A patrol robot keeps its battery and electronics in a box that must contain a gas explosion. This part is the box's floor with its front and rear walls.

Datum: underside of the floor, centre plane, outer face of the front wall.

- Outer face of the rear wall at 690 mm
- Side walls close both sides; their inner faces lie 221 mm from the centre plane
- The top plate rests on the end walls at 255.5 mm
- A partition, 5 mm thick, stands across the floor from 475 mm
- Frames and ribs, added later, leave no free panel wider than 132 mm
- Explosion pressure 1 MPa; tested once at 1.5 MPa, when slight local yielding is allowed
- No lead or shaft passes through these three walls
- Outdoor use; 100 a year

The pressure sets the thickness. A panel 132 mm wide and 5 mm thick sees about 0.5 x (132 / 5)² x 1 = 348 MPa at its edges, just inside the 355 yield of S355. In the test the edges yield a little, which is allowed.

I cut floor and both end walls as one blank, 442 mm wide, and fold the walls up. The two corners across the box, where floor and ends pull on each other, are then solid plate and not seams. The side edges and the top remain to be welded. The inside bend radius is 10 mm, twice the thickness, so the plate folds without cracking.

There are no holes, so the part adds no flamepath. It weighs about 20 kg. Laser and press brake need no special tools at 100 a year.

The model, in build123d:

```python
"""Box tub, drawn in the robot's coordinates: x runs from front to rear, z is up. The brief's datum lies at x = -340, y = 0, z = 110."""

from math import acos, atan2, degrees, tan
from build123d import *

SKIN, SKIN_R = 1.5, 2  # defaults of folded(); this part gives WALL and WALL_R instead
SEAM, RELIEF = 0.2, 1.5  # root gap of a weld; bend relief
WALL = 5
WALL_R = 10
BOX_FRONT = -340
BOX_REAR = 350
BOX_Y = 226
FLOOR_Z = 110
RIM_Z = 365.5


def V(*xyz):
    return Vector(*xyz)


def flip(point):
    return V(point.X, -point.Y, point.Z)


def across(*half):
    """A facet that spans the centre line, from the corners of its right half."""
    return [*half, *map(flip, reversed(half))]


def sides_of(facet):
    return list(zip(facet, facet[1:] + facet[:1]))


def normal_of(facet):
    return sum((p.cross(q) for p, q in sides_of(facet)), V(0, 0, 0)).normalized()


def has_side(facet, p, q):
    return any((a - p).length + (b - q).length < 1e-3 for a, b in sides_of(facet))


def sheet(outward, facets):
    """The outer facets of a folded or welded sheet body, each turned to face outward like the first."""
    (name, first), *rest = facets.items()
    done = {name: first if normal_of(first).dot(V(*outward)) > 0 else first[::-1]}
    for name, facet in rest:
        against = any(has_side(other, q, p) for other in done.values() for p, q in sides_of(facet))
        done[name] = facet if against else facet[::-1]
    return done


def folded(body, names=None, t=SKIN, r=SKIN_R):
    """One piece of a sheet body. Each facet named is bent up from the first earlier one that it meets; its other shared edges stand back for a corner weld."""
    names = names or list(body)
    neighbour = lambda name, p, q: next((n for n in body if n != name and has_side(body[n], q, p)), None)
    parent = {name: next(n for n in names[:k] if any(has_side(body[n], q, p) for p, q in sides_of(body[name]))) for k, name in enumerate(names) if k}
    solids, runs = [], {}
    for name in names:
        up, lines = normal_of(body[name]), []
        for p, q in sides_of(body[name]):
            along, other, back = (q - p).normalized(), neighbour(name, p, q), 0
            if other:
                turn = up.cross(normal_of(body[other])).dot(along)
                half = tan(atan2(abs(turn), up.dot(normal_of(body[other]))) / 2)
                bent = other == parent.get(name) or name == parent.get(other)
                back = (r + t * (turn > 0)) * half if bent else t * half * (turn > 0) + SEAM / 2
            lines.append((p + up.cross(along) * back, q + up.cross(along) * back, along, other))
        meets = []
        for (_, end, a, _), (start, _, b, _) in zip(lines[-1:] + lines, lines):
            sine = a.cross(b).dot(up)
            meets.append([end, start] if abs(sine) < 1e-3 else [end + a * ((start - end).cross(b).dot(up) / sine)] * 2)
        for k, line in enumerate(lines):
            runs[name, line[3]] = meets[k][1], meets[(k + 1) % len(lines)][0]
        outline = [p for end, start in meets for p in ([end] if (end - start).length < 1e-6 else [end, start])]
        solids.append(Solid.extrude(Face(Wire.make_polygon(outline)), up * -t))
    for child, name in parent.items():
        (p, q), (c, d), up, next_up = runs[name, child], runs[child, name], normal_of(body[name]), normal_of(body[child])
        along, ends = (q - p).normalized(), next(s for s in sides_of(body[name]) if has_side(body[child], *s[::-1]))
        crowded = [RELIEF * (sum(any((v - end).length < 1e-3 for v in body[n]) for n in names) > 2) for end in ends]
        p, q = p + along * (max(0, (d - p).dot(along)) + crowded[0]), q + along * (min(0, (c - q).dot(along)) - crowded[1])
        convex = up.cross(next_up).dot(along) > 0
        hinge = Axis(p + up * (-r - t if convex else r), along if convex else -along)
        solids.append(Solid.revolve(Face(Wire.make_polygon([p, q, q - up * t, p - up * t])), degrees(acos(up.dot(next_up))), hinge))
    return solids[0].fuse(*solids[1:]).clean() if parent else solids[0]


INNER_Y = BOX_Y - WALL
rect_at = lambda xs, y, z: [V(x, s * y, z) for x, s in ((xs[0], -1), (xs[1], -1), (xs[1], 1), (xs[0], 1))]
box_end = lambda x: across(V(x, INNER_Y, FLOOR_Z), V(x, INNER_Y, RIM_Z))
TUB = sheet((0, 0, -1), {"floor": rect_at((BOX_FRONT, BOX_REAR), INNER_Y, FLOOR_Z), "front": box_end(BOX_FRONT), "rear": box_end(BOX_REAR)})

with BuildPart() as tub:
    add(folded(TUB, t=WALL, r=WALL_R))

result = tub.part
```
